This is the lower half of a sea scooter's hollow, flooded wing, from which everything hangs. Datum: floor under mid-span, y aft, z up, symmetrical in x; millimetres.

The upper half meets it on an arched seam. At x=0/90/180/260 the seam's height at y=0 is 169.5/162/145.5/127.5, rising 3.3° aft. The front edge is at y=-51/-18.5/24/54, the rear at 138/145/160.5/175. A raked tip ends the wing, from x=271 at the front edge to x=230 at the rear before its corners are rounded; the span is 530. Fixings to it, for 2.9 tapping screws: (49,-28), (125,6), (249,64), (49,127), (125,138), (220,154).

Hung below by 3.5 tapping screws, with seat heights:
- controller bay (18,-24,149), (18,107,155)
- pod skin (0,-38,151), (0,118,158)
- each thruster (193.7,41.8,131), (207,90.9,126), (189.1,92.4,129)

The bay's lid, 72.8x113.2 with 15.6 corners, rises through at (0,42). Trigger leads rise at (38.2,43), motor leads at (195.3,60.8). Plugs to hold: 12x40 across the span at (80,59,163), 7x30 at (0,123,173); each has two grooves, 0.8 deep and 2.3 wide, a quarter of its length either side of its middle. A foam float fills each wing from x=44.4 to 240, and must not slide inboard.

Each thruster pushes 90 N forward; a hand leans on top with 100 N. 12,000 a year.

A wide, curved shell with many fixing points, 12,000 times a year, is a job for injection moulding. ABS is tough enough and cheap. The wall is 2.5 mm, and the mould parts at the seam, so the screw wells open downward with the draw.

The upper half is screwed on from below through twelve 7 mm wells, whose 2 mm end walls lie 4 mm under the seam. A 1.5 mm lip inside the edge locates it. The hanging parts get flat seats 12 mm across, since the skin is curved there. Their screws go in from above, with 2.5 mm under each head, before the wing is closed.

The opening is 74.5 x 115.5 mm, which leaves the lid 0.85 mm at each side, with a slot for the trigger leads. It cuts the shell where the bay hangs, so a 2 mm coaming stiffens its edge. As drawn, the slot cuts the coaming through for 9 mm at each side; before the mould is made, the coaming must be led round the slot's end, 2 mm thick, out to x = 42.5. Ribs run fore and aft beside it, and saddles hold the plugs by their grooves. Motor leads get 13 mm holes, and 4 mm holes drain the tips. As drawn, at (232,128), these lie about 5 mm above the tips' lowest spot and leave a puddle when the scooter stands level; they must move to (245,82) before the mould is made.

The model, in build123d:

```python
"""Deck bottom."""

import math
from functools import cache
from itertools import accumulate
from build123d import *

DRAFT, RIB_DRAFT = 1.0, 0.6
FIT = 0.2  # between mouldings
RIB = 1.6
SMALL_CLEAR = 3.3
LARGE_CLEAR = 3.9
SEAT = 2.5  # under a screw's head
DECK_ROWS = [  # x, front edge, rear edge, seam height at y = 0, rise over the seam, depth under it
    (0, -51, 138, 169.5, 11, 23),
    (90, -18.5, 145, 162, 12.5, 22),
    (180, 24, 160.5, 145.5, 13, 18.5),
    (260, 54, 175, 127.5, 9, 17),
]
DECK_NOSE_BLEND = 45  # half the width over which the two wings run into each other
DECK_TILT = 3.3  # nose down
DECK_FULLNESS = (3, 2.6)  # of the section over and under the seam
DECK_TIP_X = (271, 230)  # where the raked tip would meet the front and the rear edge
DECK_TIP_ROUND, DECK_CORNER_R = 22, (20, 27)
DECK_WALL = 2.5
LIP_INSET, LIP_H = 1.35, 1.5
WELLS = [(49, -28), (125, 6), (249, 64), (49, 127), (125, 138), (220, 154)]
WELL_D, WELL_WALL, WELL_TOP = 7, 2, 4  # WELL_TOP lies under the seam
DECK_RIB_X, DECK_RIB_GAP, NOSE_RIB = 43, (40, 84), (5.5, -47, -24)
DRAIN, DRAIN_D = (232, 128), 4
SEAT_D, SEAT_BORE = 12, 7.6
WIRE_HOLE = 13
POD_SCREWS, SKIN_SCREWS_Y = [(18, -24), (18, 107)], (-38, 118)
WINDOW_Y = 42
DECK_OPENING, RISER_X = (74.5, 115.5, 16), 38.2  # the triggers' leads rise beside the bay
COAMING, COAMING_TOP = 2, 12  # stiffens the deck's opening; COAMING_TOP lies under the seam
PHASE_Y = 59
MOTOR_PLUG, SIGNAL_PLUG, PLUG_GROOVE = (12, 40), (7, 30), 0.8  # diameter and mated length
MOTOR_PLUG_AT = (80, PHASE_Y, 163)
LIGHT_PLUG_AT = (0, 123, 173)
THRUSTER_X, TOE_IN = 190, 5
DUCT_R = 58
CROWN_SCREWS = [(0, 42), (9, 92), (-9, 92)]
STEM_Y = 61
HANDLE_ROOT = (47, 43, 101.5)


def tan(angle):
    return math.tan(math.radians(angle))


def polar(r, angle):
    return r * math.cos(math.radians(angle)), r * math.sin(math.radians(angle))


def power(value, exponent):
    return math.copysign(abs(value) ** exponent, value)


def both_sides(spots):
    return [(side * x, *rest) for side in (1, -1) for x, *rest in spots]


def blend(rows, at, warp=lambda v: v):
    """The row between the given ones, on one smooth curve through them all."""
    shares = [math.prod((warp(at) - warp(b[0])) / (warp(a[0]) - warp(b[0])) for b in rows if b is not a) for a in rows]
    return [sum(share * row[i] for share, row in zip(shares, rows)) for i in range(1, len(rows[0]))]


def skin(rings, ruled=False, split=None):
    """A smooth solid through closed rings of points; each ring is drawn as two curves that meet at its first point and at split."""
    rings = [[Vector(p) for p in (*ring, ring[0])] for ring in rings]
    model, split = rings[len(rings) // 2], split or len(rings[0]) // 2
    knots = [0, *accumulate((b - a).length for a, b in zip(model, model[1:]))]
    wires = []
    for ring in rings:
        whole = Edge.make_spline(ring[:-1], periodic=True, parameters=knots).geom_adaptor()
        start, middle = (Vector(whole.DN(knots[k], 1)) for k in (0, split))
        wires.append(Wire([Edge.make_spline(ring[:split + 1], [start, middle], parameters=knots[:split + 1], scale=False),
                           Edge.make_spline(ring[split:], [middle * 0.99, start * 0.99], parameters=knots[split:], scale=False)]))  # tangent, but two edges to the loft
    return Solid.make_loft(wires, ruled)


def peg(x, y, z, to, d, draft=RIB_DRAFT):
    """An upright boss or hole, d across at z, that widens by the draft on its way to the other height."""
    base = Plane((x, y, z), x_dir=(1, 0, 0), z_dir=(0, 0, math.copysign(1, to - z)))
    if not draft:
        return Solid.make_cylinder(d / 2, abs(to - z), base)
    return Solid.make_cone(d / 2, d / 2 + abs(to - z) * tan(draft), abs(to - z), base)


def rounded_outline(x, y, z, w, l, r):
    outline = Wire.make_rect(w, l)
    return Pos(x, y, z) * (outline.fillet_2d(r, outline.vertices()) if r else outline)


def pad(x, y, z, to, w, l, r=0, draft=RIB_DRAFT):
    """An upright block, rib or pocket, w by l at z, that widens by the draft on its way to the other height."""
    ends = [rounded_outline(x, y, height, w + 2 * more, l + 2 * more, r and r + more) for height, more in ((z, 0), (to, abs(to - z) * tan(draft)))]
    return Solid.make_loft(ends, ruled=True)


def rod(x, z, y, to, d, draft=0.0):
    """A peg that lies along y."""
    return peg(x, -z, y, to, d, draft).rotate(Axis.X, -90)


def grown(outline, more):
    """Width, length and corner radius of a rounded outline, offset by more."""
    return outline[0] + 2 * more, outline[1] + 2 * more, outline[2] + more


def deck_row(x):
    return blend(DECK_ROWS, x, lambda v: math.hypot(v, DECK_NOSE_BLEND))


def seam_z(x, y):
    return deck_row(x)[2] + y * tan(DECK_TILT)


def deck_z(x, y, side):
    """Height of the deck's top (side 1) or underside (-1), inboard of the rounded tips."""
    across = 0.5
    for _ in range(8):
        reach = abs(x) / (DECK_TIP_X[0] + (DECK_TIP_X[1] - DECK_TIP_X[0]) * across)
        front, rear = deck_row(reach * DECK_TIP_X[0])[0], deck_row(reach * DECK_TIP_X[1])[1]
        across = (y - front) / (rear - front)
    height = deck_row(reach * sum(DECK_TIP_X) / 2)[3 if side > 0 else 4]
    return seam_z(x, y) + side * height * (4 * across * (1 - across)) ** (1 / DECK_FULLNESS[side < 0])


def deck_stations(wall):
    """Front and rear end of each section from tip to tip."""
    straight = 1 - DECK_TIP_ROUND / DECK_TIP_X[0]
    steps = [(straight * k / 16, 1) for k in range(16)]
    steps += [(straight + (1 - straight) * s, c) for c, s in (polar(1, a) for a in (0, 25, 45, 60, 72, 81, 87))]
    half = []
    for reach, full in steps:
        x0, x1 = (reach * (x - wall) for x in DECK_TIP_X)
        y0, y1 = deck_row(x0)[0], deck_row(x1)[1]
        (front, rear), rake = ((r - wall) * (1 - full) for r in DECK_CORNER_R), (x1 - x0) / (y1 - y0)
        half.append((x0 + rake * front, y0 + front, x1 - rake * rear, y1 - rear, full))
    return [(-x0, y0, -x1, y1, full) for x0, y0, x1, y1, full in half[:0:-1]] + half


@cache
def deck_body(wall=0.0):
    """The deck's outer body, or what lies a wall inside it."""
    quarter = [90 * (k / 8) ** 1.5 for k in range(9)]
    angles = quarter + [180 - a for a in quarter[-2::-1]]
    angles += [180 + a for a in angles[1:-1]]
    rings = []
    for x0, y0, x1, y1, full in deck_stations(wall):
        half, ring = (y1 - y0) / 2, []
        for angle in angles[-3:] + angles[:-3]:
            c, s = (round(v, 9) for v in polar(1, angle))
            height, n = deck_row((x0 + x1) / 2)[3 + (s < 0)], DECK_FULLNESS[s < 0]
            up = power(s, 2 / n)
            normal = Vector(2 * c / half, n * power(up, n - 1) / height).normalized()
            across = 0.5 + (half * c - 1.05 * wall * normal.X) / (2 * half)
            x, y = x0 + (x1 - x0) * across, y0 + (y1 - y0) * across
            ring.append((x, y, seam_z(x, y) + (height * up - wall * normal.Y) * full ** (2 / n)))
        rings.append(ring)
    return skin(rings, split=22)


def deck_plan(inset):
    """The deck's outline, set in and drawn up as a prism."""
    stations = deck_stations(inset)
    chords = [Edge.make_line((x0, y0), (x1, y1)) for x0, y0, x1, y1, _ in stations]
    shares = [1.05 * inset / (y1 - y0) for _, y0, _, y1, _ in stations]
    front = Edge.make_spline([chord @ share for chord, share in zip(chords, shares)])
    rear = Edge.make_spline([chord @ (1 - share) for chord, share in zip(chords, shares)])
    return Solid.extrude(Face(Wire([front, Edge.make_line(front @ 1, rear @ 1), rear, Edge.make_line(rear @ 0, front @ 0)])), (0, 0, 250))


@cache
def stepped_seam(play):
    """All that lies under the deck's seam and its locating lip."""
    return under_seam().fuse(deck_plan(LIP_INSET - play) & under_seam(LIP_H + play))


def seat_z(x, y):
    """Height of a flat screw seat on the deck's underside."""
    return math.floor(min(deck_z(x + u, y + v, -1) for u, v in (polar(SEAT_D / 2, a) for a in range(0, 360, 45))) - 0.2)


@cache
def under_seam(lift=0.0):
    """All that lies under the deck's seam."""
    arch = Edge.make_spline([(x, -150, seam_z(x, -150) + lift) for x in range(-330, 331, 15)])
    a, b = arch @ 0, arch @ 1
    return Solid.extrude(Face(Wire([arch, *Wire.make_polygon([b, (b.X, -150, 0), (a.X, -150, 0), a], close=False).edges()])), (0, 420, 420 * tan(DECK_TILT)))


THRUSTER = {side: Pos(side * THRUSTER_X, 0, DUCT_R) * Rot(0, 0, -side * TOE_IN) for side in (1, -1)}


def point(place, *at):
    return tuple((place * Pos(*at)).position)


CROWN_SEATS = [(x, y, seat_z(x, y)) for x, y, _ in (point(THRUSTER[1], u, v, 0) for u, v in CROWN_SCREWS)]
POD_SEATS = [(x, y, seat_z(x, y)) for x, y in POD_SCREWS]
WELL_TOPS = [(x, y, round(seam_z(x, y) - WELL_TOP, 1)) for x, y in WELLS]
SKIN_SEATS = [(0, y, seat_z(0, y)) for y in SKIN_SCREWS_Y]
DECK_SEATS = both_sides(CROWN_SEATS + POD_SEATS) + SKIN_SEATS
STEM_AT = point(THRUSTER[1], 0, STEM_Y, 0)[:2]


def saddles(at, plug, along, to):
    """Two ribs that reach from the height "to" up or down to a plug's axis, and sit in its grooves."""
    (x, y, z), (d, length) = at, plug
    with BuildPart() as ribs:
        add([pad(0, step * length / 4, 0, to - z, d + 4, RIB) for step in (-1, 1)])
        add(rod(0, 0, -length, length, d - 2 * PLUG_GROOVE + 0.1), mode=Mode.SUBTRACT)
    return Pos(x, y, z) * Rot(0, 0, 90 * (along == "x")) * ribs.part


def deck_ribs(side):
    """The ribs of the top (side 1) or the bottom shell (-1); they meet at the seam, and the outer ones stop the floats."""
    spans = [(DECK_RIB_X, WELLS[0][1] + 8, DECK_RIB_GAP[0] - 8), (DECK_RIB_X, DECK_RIB_GAP[1] + 8, WELLS[3][1] - 8), NOSE_RIB]
    return [pad(x, (a + b) / 2, z := round(seam_z(x, (a + b) / 2)), z + side * 30, RIB, b - a) for x, a, b in both_sides(spans)]


with BuildPart() as inside:
    add([peg(x, y, z, z - 25, WELL_D + 2 * WELL_WALL) for x, y, z in both_sides(WELL_TOPS)])
    add(deck_ribs(-1))
    add(pad(0, WINDOW_Y, 170, 140, *grown(DECK_OPENING, COAMING)) & under_seam(-COAMING_TOP))
    add([saddles(at, MOTOR_PLUG, "x", 135) for at in both_sides([MOTOR_PLUG_AT])])
    add(saddles(LIGHT_PLUG_AT, SIGNAL_PLUG, "x", 150))
    add(deck_body(DECK_WALL / 2), mode=Mode.INTERSECT, clean=False)
with BuildPart() as bottom:
    add(deck_body(), clean=False)
    add([peg(x, y, z, seam_z(x, y) - 3, SEAT_D, DRAFT) for x, y, z in DECK_SEATS], clean=False)
    add(deck_body(DECK_WALL), mode=Mode.SUBTRACT, clean=False)
    add(stepped_seam(0).cut(deck_plan(DECK_WALL - FIT).cut(under_seam(-0.3))), mode=Mode.INTERSECT, clean=False)
    add(inside.part, clean=False)
    wells = [peg(x, y, z - WELL_WALL, z - 25, WELL_D) for x, y, z in both_sides(WELL_TOPS)]
    bores = [peg(x, y, z + SEAT, seam_z(x, y), SEAT_BORE, DRAFT) for x, y, z in DECK_SEATS]
    add(wells + bores, mode=Mode.SUBTRACT, clean=False)
    holes = [peg(x, y, z - WELL_WALL - 1, z + 1, SMALL_CLEAR, 0) for x, y, z in both_sides(WELL_TOPS)]
    holes += [peg(x, y, z - 1, z + SEAT + 1, LARGE_CLEAR, 0) for x, y, z in DECK_SEATS]
    holes += [peg(x, y, 120, seam_z(x, y) - 4, d, 0) for x, y, d in both_sides([(*STEM_AT, WIRE_HOLE), (*DRAIN, DRAIN_D)])]
    add([*holes, pad(0, WINDOW_Y, 140, 170, *DECK_OPENING).fuse(pad(0, HANDLE_ROOT[1], 140, 170, 2 * RISER_X + 4, 9, 2))], mode=Mode.SUBTRACT, clean=False)

result = bottom.part
```
